The base closes the gearbox of a crawling toy from below and stands its front on hard indoor floors, carrying up to 26 N. Measured from the nose tip, centre line and floor, the housing above ends at z = 19.5 on an outline 94 mm long and 40 mm wide with a semicircular nose; its screw posts, about 4.5 mm across, end at z = 15.5 at (8.2, 0) and (78.2, ±13.8) and take 2.2 × 6.5 mm screws with 4.2 mm heads. A 3 mm gear journal stands at (67.5, 0) with its shoulder at z = 19.2 and its end at 15, a 2 mm axle at (51.1, 1.6) ends at z = 12.3 and carries a gear from z = 16.5 up, and a blade 11 mm wide passes down through x = 85.5 to 88.5 to lift the rear of this body. The blade's cross bar, 3 mm thick and 36.2 mm long, lies at x = 70.7 and is notched to clear 3.4 mm round the journal's axis; its underside and the motor's lower flat are both at z = 11.05, and only the base holds them up. Two foam pads, 8.5 mm across and 1.5 mm thick, must grip beside the blade, while the nose always slides; 100,000 are needed a year.

One ABS moulding can be tray, bearing plate and feet at once. It is a drafted tray with 1.5 mm walls and its belly at z = 9.5, so every socket stands up from the floor and draws straight.

The journal runs in a 3.15 mm socket whose top, at z = 19, leaves 0.2 mm under the shoulder. The axle sits in a 2.04 mm one, whose top, at z = 16.4, leaves 0.1 mm under its gear. The tray's floor, at z = 11, holds up the motor and the blade's bar with 0.05 mm to spare. Each screw boss has a rim 0.8 mm high that locates its post, and a counterbore that leaves 1.5 mm under the screw head; 5 mm of thread remains for the post.

The two cored feet stand at x = 86, level with the blade, so they rise by nearly its full travel. Their soles end at z = 1.5, the thickness of a pad. Two hollow cones at x = 17 end in 1 mm radii that slide on the floor. The blade's window is 5 × 12.4 mm.

CAD program (build123d, mm):

```python
"""Base."""

import math
from build123d import *

WALL = 1.5
RIB = 1.2
DRAFT = 1
RIB_DRAFT = 0.6
EDGE = 0.8  # the belly's edge has a round of half this
LEAD_IN = 0.3
BODY_L, BODY_W, BODY_CORNER = 94, 40, 1.5
BELLY, SEAM, DECK = 9.5, 19.5, 30
BASE_FLOOR, CEILING = BELLY + WALL, DECK - WALL
BODY_SCREWS = [(8.2, 0), (78.2, -13.8), (78.2, 13.8)]  # from below
POST_D, POST_END, COUNTERBORE = 4.8, 15.5, 4.8
FRONT_FEET = [(86, -14.3), (86, 14.3)]
FOOT_D = 9.6
PAD_T = 1.5
NOSE_SKIDS, SKID_D, SKID_TIP = [(17, -5.5), (17, 5.5)], 4.6, 1
BLADE_HOLE_X, BLADE_HOLE = 87.5, (5, 12.4)
SCREW_HOLE = 2.5
MODULE = 0.5
PINION_TEETH = 10
GEAR_TEETH = 56
CRANK, IDLER_TURN = (67.5, 0), -5.5  # the journal's place, and the angle of the line from the axle to it
GEAR_CENTRES = MODULE * (PINION_TEETH + GEAR_TEETH) / 2
AXLE_D = 2
AXLE_Z = 12.3
SNUG = 0.04
JOURNAL_PLAY = 0.15
IDLER_Z = 16.5
JOURNAL_D = 3
JOURNAL_SEAT = 19
BASE = (Align.CENTER, Align.CENTER, Align.MIN)


def sin(degrees):
    return math.sin(math.radians(degrees))


def cos(degrees):
    return math.cos(math.radians(degrees))


def tan(degrees):
    return math.tan(math.radians(degrees))


IDLER = CRANK[0] - GEAR_CENTRES * cos(IDLER_TURN), CRANK[1] - GEAR_CENTRES * sin(IDLER_TURN)


def drafted(sketch, root, tip, angle=RIB_DRAFT, mode=Mode.ADD):
    """Extrudes a sketch from the height root to the height tip; it narrows toward the tip."""
    prisms = [Solid.extrude(face, (0, 0, tip - root)) for face in sketch.faces()]
    neutral = Plane((0, 0, 0), z_dir=(0, 0, tip - root))
    solids = [Pos(0, 0, root) * p.draft(p.faces() - p.faces().filter_by(Plane.XY), neutral, angle) for p in prisms]
    return add(solids, mode=mode)


def rib(length, width, root, tip, angle=RIB_DRAFT, mode=Mode.ADD):
    """A drafted rib or window, with these sizes at its root."""
    return drafted(Face.make_rect(length, width), root, tip, angle, mode)


def boss(d, root, tip, angle=RIB_DRAFT, mode=Mode.ADD):
    """A drafted boss or cored hole, d across at its root."""
    return drafted(Face(Wire.make_circle(d / 2)), root, tip, angle, mode)


def seat(d, mouth, end):
    """A straight hole with a lead-in at its mouth."""
    with Locations(Location((0, 0, mouth), (180 * (end < mouth), 0, 0))):
        Cylinder(d / 2, abs(end - mouth), align=BASE, mode=Mode.SUBTRACT)
        Cone(d / 2 + LEAD_IN, d / 2, LEAD_IN, align=BASE, mode=Mode.SUBTRACT)


def foot(belly, sole=PAD_T, edge=0.3):
    """A cored foot with a round edge; a sole above the floor takes a pad."""
    with BuildPart(mode=Mode.PRIVATE) as post:
        boss(FOOT_D, belly, sole, DRAFT)
        fillet(post.edges().group_by(Axis.Z)[0], edge)
    add(post.part)
    boss(FOOT_D - 2 * WALL, belly + WALL, sole + WALL + edge / 5, DRAFT, Mode.SUBTRACT)


def body_outline(inset=0):
    """Plan of the front body: a round nose and a square back."""
    r = BODY_W / 2 - inset
    with BuildSketch() as plan:
        with BuildLine():
            Polyline((BODY_W / 2, -r), (BODY_L - inset, -r), (BODY_L - inset, r), (BODY_W / 2, r))
            ThreePointArc((BODY_W / 2, r), (inset, 0), (BODY_W / 2, -r))
        make_face()
        fillet(plan.vertices().group_by(Axis.X)[-1], max(BODY_CORNER - inset, 0.4))
    return plan.sketch


with BuildPart() as base:
    drafted(body_outline(), SEAM, BELLY, DRAFT)
    fillet(base.edges().group_by(Axis.Z)[0], EDGE / 2)
    chamfer(base.edges().group_by(Axis.Z)[-1], 0.2)
    drafted(body_outline(WALL), SEAM, BASE_FLOOR, DRAFT, Mode.SUBTRACT)
    with Locations(*FRONT_FEET):
        foot(BELLY)
    with Locations(*NOSE_SKIDS):
        boss(SKID_D, BELLY, SKID_TIP, 9)
        with Locations((0, 0, SKID_TIP)):
            Sphere(SKID_TIP)
        boss(SKID_D - 2 * RIB, BASE_FLOOR, BELLY - 3, 7, Mode.SUBTRACT)
    # counterbored screw bosses; the housing's posts stand in their rims
    with Locations(*BODY_SCREWS):
        boss(COUNTERBORE + 2.6, BASE_FLOOR, POST_END + 0.8)
        seat(POST_D - 2 * (CEILING - POST_END - 0.8) * tan(RIB_DRAFT) + SNUG, POST_END + 0.8, POST_END)
        boss(COUNTERBORE, BELLY, POST_END - WALL, mode=Mode.SUBTRACT)
        Cylinder(SCREW_HOLE / 2, SEAM, align=BASE, mode=Mode.SUBTRACT)
    # sockets for the output gear's journal and for the axle
    with Locations(CRANK):
        boss(JOURNAL_D + 2.7, BASE_FLOOR, JOURNAL_SEAT)
        seat(JOURNAL_D + JOURNAL_PLAY, JOURNAL_SEAT, BASE_FLOOR + 1)
    with Locations(IDLER):
        boss(POST_D, BASE_FLOOR, IDLER_Z - 0.1)
        seat(AXLE_D + SNUG, IDLER_Z - 0.1, AXLE_Z)
    with Locations((BLADE_HOLE_X, 0)):
        rib(*BLADE_HOLE, BASE_FLOOR, BELLY, mode=Mode.SUBTRACT)

result = base.part
```
